Small specimens are dried in mesh baskets, open at the top. Liquid and gas must pass freely, but specimens larger than 0.5 mm must not float out. This part closes three baskets and lifts them together.

- Baskets: body 10.4 mm across, 13 mm deep; rim 14.6 mm across and 0.5 mm thick. They must go in and out without tools.
- The part lies in a lane in an aluminium carrier: 16.5 mm wide, 70 mm long, 2 mm deep, with 1.5 mm corner radii. It must not stand above the lane.
- Under the lane a trough, 13 mm wide and 64 mm long, takes the hanging baskets.
- It is picked up with tweezers and sees ethanol, acetone and CO2 at up to 83 bar, equal on both sides.
- Each dryer has three, so 360 a year.

One folded strip can be both lid and hanger. Both long edges are folded under into hems, which leave an 11.3 mm opening between them. The 10.4 mm basket bodies pass through it, while each 14.6 mm rim rests on 1.65 mm of hem at either side. The gap inside is 0.9 mm for a 0.5 mm rim, so baskets slide in from the open end.

The strip is stainless 304, 0.3 mm thick. Folded, it is 16 mm wide, 68 mm long and 1.5 mm high, so it drops into the lane with play and stays 0.5 mm below its edge.

Woven gauze would fray at the cut edges and fold badly. Instead, 102 slits, 0.4 × 5 mm, are laser cut in the flat strip; they hold back 0.5 mm specimens and open about 200 mm². They end 1.75 mm short of the folds, which keeps the bends even. Laser cutting and simple folding need no press tool.

With both ends open, only friction would keep the baskets in outside the lane, and a tilt in the tweezers would let them slide out. So one end has a stop: the last 1.5 mm of the lid, 10 mm wide, is cut free at both sides and bent down between the hems, before these are folded. It reaches 0.15 mm below the rims' underside and ends 0.15 mm above the lane's floor. With the part in the middle of its lane, a basket against the stop hangs 1.15 mm clear of the trough's end, which is more than the part's 1 mm of play.

The other end stays open for loading, and baskets can still slide out there. The part is therefore carried with the stop low.

The part in FreeCAD (millimetres):

```python
"""Cover."""

import FreeCAD as App
import Part
from FreeCAD import Vector

COVER_W, COVER_L, COVER_T, HEM_R, HEM_L = 16, 68, 0.3, 0.45, 1.6
SLIT_W, SLIT_L, SLIT_PITCH, SLIT_COUNT = 0.4, 5, (6, 1.2), (2, 51)
STOP_W, STOP_L, STOP_TIP = 10, 1.5, -0.6  # width, length in the flat strip, height of the tip as bent


def line(a, b):
    return Part.LineSegment(a, b).toShape()


def arc(a, b, c):
    return Part.Arc(a, b, c).toShape()


def pt(x, z):
    return Vector(x, -COVER_L / 2, z)


def stop_pt(y, z):
    """A point on the side of the stop, with y from the start of its bend."""
    return Vector(-STOP_W / 2, STOP_L - COVER_L / 2 + y, z)


# both edges are folded under, to take the baskets' rims
outer_r = HEM_R + COVER_T
fold_x = COVER_W / 2 - outer_r
hem_x = fold_x - HEM_L
profile = Part.Wire([
    line(pt(-hem_x, -outer_r), pt(-fold_x, -outer_r)),
    arc(pt(-fold_x, -outer_r), pt(-fold_x - outer_r, 0), pt(-fold_x, outer_r)),
    line(pt(-fold_x, outer_r), pt(fold_x, outer_r)),
    arc(pt(fold_x, outer_r), pt(fold_x + outer_r, 0), pt(fold_x, -outer_r)),
    line(pt(fold_x, -outer_r), pt(hem_x, -outer_r)),
    line(pt(hem_x, -outer_r), pt(hem_x, -HEM_R)),
    line(pt(hem_x, -HEM_R), pt(fold_x, -HEM_R)),
    arc(pt(fold_x, -HEM_R), pt(fold_x + HEM_R, 0), pt(fold_x, HEM_R)),
    line(pt(fold_x, HEM_R), pt(-fold_x, HEM_R)),
    arc(pt(-fold_x, HEM_R), pt(-fold_x - HEM_R, 0), pt(-fold_x, -HEM_R)),
    line(pt(-fold_x, -HEM_R), pt(-hem_x, -HEM_R)),
    line(pt(-hem_x, -HEM_R), pt(-hem_x, -outer_r)),
])
cover = Part.Face(profile).extrude(Vector(0, COVER_L, 0))

# one end of the lid is bent down between the hems, to stop the rims; the cuts beside it run a little past the bend
diagonal = 0.5 ** 0.5
stop = Part.Face(Part.Wire([
    line(stop_pt(COVER_T, outer_r), stop_pt(0, outer_r)),
    arc(stop_pt(0, outer_r), stop_pt(-outer_r * diagonal, outer_r * diagonal), stop_pt(-outer_r, 0)),
    line(stop_pt(-outer_r, 0), stop_pt(-outer_r, STOP_TIP)),
    line(stop_pt(-outer_r, STOP_TIP), stop_pt(-HEM_R, STOP_TIP)),
    line(stop_pt(-HEM_R, STOP_TIP), stop_pt(-HEM_R, 0)),
    arc(stop_pt(-HEM_R, 0), stop_pt(-HEM_R * diagonal, HEM_R * diagonal), stop_pt(0, HEM_R)),
    line(stop_pt(0, HEM_R), stop_pt(COVER_T, HEM_R)),
    line(stop_pt(COVER_T, HEM_R), stop_pt(COVER_T, outer_r)),
])).extrude(Vector(STOP_W, 0, 0))
notch = Part.makeBox(STOP_W + 2 * SLIT_W, STOP_L + COVER_T, outer_r, Vector(-STOP_W / 2 - SLIT_W, -COVER_L / 2, 0))
cover = cover.cut(notch).fuse(stop).removeSplitter()

slit_r = SLIT_W / 2
slit_x = SLIT_L / 2 - slit_r
slit = Part.Face(Part.Wire([
    line(Vector(-slit_x, -slit_r, 0), Vector(slit_x, -slit_r, 0)),
    arc(Vector(slit_x, -slit_r, 0), Vector(slit_x + slit_r, 0, 0), Vector(slit_x, slit_r, 0)),
    line(Vector(slit_x, slit_r, 0), Vector(-slit_x, slit_r, 0)),
    arc(Vector(-slit_x, slit_r, 0), Vector(-slit_x - slit_r, 0, 0), Vector(-slit_x, -slit_r, 0)),
])).extrude(Vector(0, 0, HEM_R + COVER_T))

slits = []
for i in range(SLIT_COUNT[0]):
    for j in range(SLIT_COUNT[1]):
        x = (i - (SLIT_COUNT[0] - 1) / 2) * SLIT_PITCH[0]
        y = (j - (SLIT_COUNT[1] - 1) / 2) * SLIT_PITCH[1]
        slits.append(slit.translated(Vector(x, y, 0)))

result = cover.cut(slits)
Part.show(result)
```
